Design the floor of a console safe: it carries the contents and holds the safe down in the car. 3,000 a year.

Datum: the centre of four M6 threads in the car's floor, at x = ±58, y = ±25; z up from that floor. The threads may be 0.5 mm out across and 2 mm lengthwise. Bolts go in from above with 18 mm washers.

The car's floor curves up at 40 mm radius into ends at y = ±112. The safe's side walls, of 2.5 mm steel, have inner faces 88.6 mm from the middle at floor level, leaning outward 2.2°. Each has a notch 12.3 mm long at y = 0 that takes 2.5 mm sheet. The end walls' inner faces are at y = ±107.5, and their lower edges are 40.5 mm up.

When someone pulls at the lid, each front bolt holds about 320 N. Contents weigh up to 50 N. Spills collect here.

A flat floor as long as the safe would foul the car's curved corners. The pan therefore lies flat for about 126 mm and then ramps up at 45° at both ends, inside the 40 mm curve, until it meets the end walls just above their lower edges.

One strip of 2.5 mm DC01 does this with two bends, both at 2.5 mm inside radius. It is laser cut, folded on a press brake, welded to all four walls and powder coated. The sides are cut to the walls' lean, and a 12 mm tongue on each enters its notch and places the pan for welding.

The bolt slots are 8 mm wide and 12 mm long, lengthwise. An M6 bolt can move 1 mm across and 3 mm along. With a thread 2 mm out, the washer still covers the slot.

From washer to side wall is 22 mm. There, 320 N over a strip about 60 mm wide gives 113 MPa, against 140 for the softest DC01.

CAD program (OpenSCAD, mm):

```openscad
/*
Floor pan. Welded to all four walls; its ramps clear the corners of the car's floor.

The brief's datum, the centre of the M6 threads on the car's floor, is at y = 8, z = 11.9 here.
*/

$fn = 96;
eps = 0.01;

SHEET = 2.5;
BEND_R = 2.5;
BOLT = [6, 16, 10, 4];
BOLT_WASHER = [6.4, 18, 1.6];
FLOOR = BOLT[1] - BOLT_WASHER[2] - SHEET; // the console's floor; the bolts reach this far into it
HEIGHT = 208;
TOP = FLOOR + HEIGHT;
WALL_TOP = TOP - SHEET;
INSIDE_W = 193;
TAPER = 2.2; // the side walls lean in toward the floor
BOX_L = 220;
BOX_Y = 8;
TONGUE = 12;
TONGUE_REACH = 2;
BOLT_X = 58; // over the console's M6 holes
BOLT_Y = 25;
BOLT_SLOT = [12, 8];
PAN_RISE = 42;

// Half the room between the side walls.
function half_width(z) = INSIDE_W / 2 - (WALL_TOP - z) * tan(TAPER);

MID = SHEET / 2;
END = MID * cos(45); // the square-cut end of a ramp, to either side of its middle line
PAN_TIP = BOX_L / 2 - SHEET - END; // the ramps meet the end walls
PAN_BEND = PAN_TIP - PAN_RISE;

// Centre of a bend, shared by its inside and outside
BEND_CENTRE = [PAN_BEND - (BEND_R + MID) * tan(22.5), MID + BEND_R];
BEND_STEPS = ceil($fn / 8);

// A bend's arc, from the flat floor to the ramp
function bend(r) = [
    for (i = [0 : BEND_STEPS])
        let (a = -90 + 45 * i / BEND_STEPS)
        BEND_CENTRE + r * [cos(a), sin(a)]
];

function reversed(points) = [for (i = [len(points) - 1 : -1 : 0]) points[i]];

// Half the section, from the underside round the tip to the top of the sheet
half_section = concat(
    bend(BEND_R + SHEET),
    [
        [PAN_TIP + END, PAN_RISE - END],
        [PAN_TIP - END, PAN_RISE + END]
    ],
    reversed(bend(BEND_R))
);
section = concat(half_section, [for (p = reversed(half_section)) [-p[0], p[1]]]);

// The folded sheet, with its bends
module pan() {
    translate([0, BOX_Y, FLOOR + MID])
        rotate([90, 0, 90])
            linear_extrude(INSIDE_W, center = true)
                polygon(section);
}

// Trimmed to the leaning side walls
module room() {
    rotate([90, 0, 0])
        linear_extrude(2 * BOX_L, center = true)
            polygon([
                for (p = [[-1, 0], [1, 0], [1, TOP], [-1, TOP]])
                    [p[0] * half_width(p[1]), p[1]]
            ]);
}

// A tongue at each end
module tongues() {
    translate([0, BOX_Y, FLOOR + MID])
        cube([2 * (half_width(FLOOR + MID) + TONGUE_REACH), TONGUE, SHEET], center = true);
}

module bolt_slots() {
    for (x = [-BOLT_X, BOLT_X], y = [-BOLT_Y, BOLT_Y])
        translate([x, BOX_Y + y, FLOOR - eps])
            linear_extrude(SHEET + 2 * eps)
                hull()
                    for (side = [-1, 1])
                        translate([0, side * (BOLT_SLOT[0] - BOLT_SLOT[1]) / 2])
                            circle(d = BOLT_SLOT[1]);
}

difference() {
    union() {
        intersection() {
            pan();
            room();
        }
        tongues();
    }
    bolt_slots();
}
```
